A robot picks up chessmen of up to 100 g, 95 mm tall and 12 to 40 mm across, with two facing jaws that swing on 3 mm pins, and one design must serve both sides. From the gripper's vertical axis and top face, each pin is 4.2 mm out and 30 mm down in a frame 15 mm thick with a 20 mm wide window; an 8 mm coil spring at 17 mm down pushes the jaws apart above the pins with about 50 N; and an oval cam, 30 × 16 mm, turns between them from 80.5 to 86.5 mm down, with two 3 mm pins on a 7 mm radius reaching to 90.5 mm. The board lies 182 mm down at the lowest position, both jaws must stay equally far from the axis, a sideways knock can reach 39 N near the tips, and four are needed a year.

Plate, pivot lug, spring seat and a thin hook point in different directions, which would take several millings. I print the jaw in PA12 powder and ream only the pivot.

The body is a plate 76 × 165 × 6 mm, standing 10 mm from the axis and clear of the frame. Its tips end 6 mm above the board. Below the cam it forks into two prongs, 16 mm wide and 85 mm long. A man is held between two facing prongs, 30 mm to one side of the axis; on the axis he would stand loose in the 44 mm wide fork. At the lowest position the hooks and the cam's pins hang only 91.5 mm above the board, and would strike a 95 mm man under them by 3.5 mm. The cam turns 0.7 mm above the hooks and leaves them no room to rise, so I ask the designer of the slide's control to stop it 5 mm higher over men taller than 90 mm, with the tips 11 mm above the board. Open jaws dip their hooks by 0.6 mm, which leaves 0.9 mm over a 95 mm man. A 39 N knock acts 75 mm below the fork's root and bends a prong to 31 MPa, which PA12 bears.

The lug is 19.4 mm wide for the 20 mm window. A recess 3 mm deep keeps the spring in place. The hook, 3.3 mm thick, reaches across the middle behind one of the cam's pins, so the cam draws the jaws in as well as spreading them, and the man stays midway between them.

The model, in FreeCAD:

```python
"""Jaw."""

import FreeCAD as App
import Part
from FreeCAD import Vector

LEFT = Vector(-1, 0, 0)
FRONT = Vector(0, 1, 0)
JAW_GAP, JAW_T, JAW_W, JAW_Z, FORK_W, FORK_Z = 20, 6, 76, (-176, -11), 44, -90.5
PIVOT_X, PIVOT_Z, PIVOT_PIN, LUG_R, LUG_W = 4.2, -30, (3, 30), 3.6, 19.4
JAW_SPRING_Z = -17
JAW_SPRING_D = 8
JAW_SPRING_SEAT = 3
HOOK_T, HOOK_Y, HOOK_END_X, HOOK_FACE_X = 3.3, (1.1, 9.5, 18), -5, (-1.2, 0.65)  # on each jaw: where its lip begins, its arm begins and both end; the lip's slanted face


def block(xs, ys, zs):
    size = [max(span) - min(span) for span in (xs, ys, zs)]
    return Part.makeBox(*size, Vector(min(xs), min(ys), min(zs)))


def about(size, middle=0):
    return middle - size / 2, middle + size / 2


def bore(point, way, d, depth):
    """A hole's cylinder, sunk from a point on a face that looks the given way."""
    return Part.makeCylinder(d / 2, depth, point, way * -1)


def rounded_prism(z, height, *corners):
    """An upright prism through (u, v) or (u, v, radius) corners."""
    points = [Vector(c[0], c[1], z) for c in corners]
    prism = Part.Face(Part.makePolygon(points + points[:1])).extrude(Vector(0, 0, height))
    for u, v, radius in [c for c in corners if len(c) == 3]:
        middle = Vector(u, v, z + height / 2)
        edges = [e for e in prism.Edges if e.CenterOfMass.distanceToPoint(middle) < 0.001]
        prism = prism.makeFillet(radius, edges)
    return prism


def arch(x, y, z, radius, end_x):
    """A round nose about the centre, whose straight flanks run to end_x."""
    low, high = Vector(x, y, z - radius), Vector(x, y, z + radius)
    nose = Part.Arc(low, Vector(x - radius, y, z), high).toShape()
    flanks = Part.makePolygon([high, Vector(end_x, y, z + radius), Vector(end_x, y, z - radius), low])
    return Part.Face(Part.Wire([nose] + flanks.Edges))


inner, (tip, throat, outside) = JAW_GAP / 2, HOOK_Y
jaw = block((inner, inner + JAW_T), about(JAW_W), JAW_Z)
jaw = jaw.cut(block((inner, inner + JAW_T), about(FORK_W), (JAW_Z[0], FORK_Z)))
lug = arch(PIVOT_X, -LUG_W / 2, PIVOT_Z, LUG_R, inner).extrude(Vector(0, LUG_W, 0))
jaw = jaw.fuse(lug)
jaw = jaw.cut(bore(Vector(PIVOT_X, LUG_W / 2, PIVOT_Z), FRONT, PIVOT_PIN[0] + 0.08, LUG_W))
jaw = jaw.cut(bore(Vector(inner, 0, JAW_SPRING_Z), LEFT, JAW_SPRING_D + 0.8, JAW_SPRING_SEAT))
hook = rounded_prism(FORK_Z, HOOK_T, (inner, throat), (inner, outside), (HOOK_END_X, outside, 4), (HOOK_END_X, tip, 1), (HOOK_FACE_X[0], tip), (HOOK_FACE_X[1], throat, 1.2))
jaw = jaw.fuse(hook)  # it reaches behind a drive pin, so that the cam shuts the jaws as well as opens them, and both stand equally far from the middle

result = jaw.removeSplitter()
Part.show(result)
```
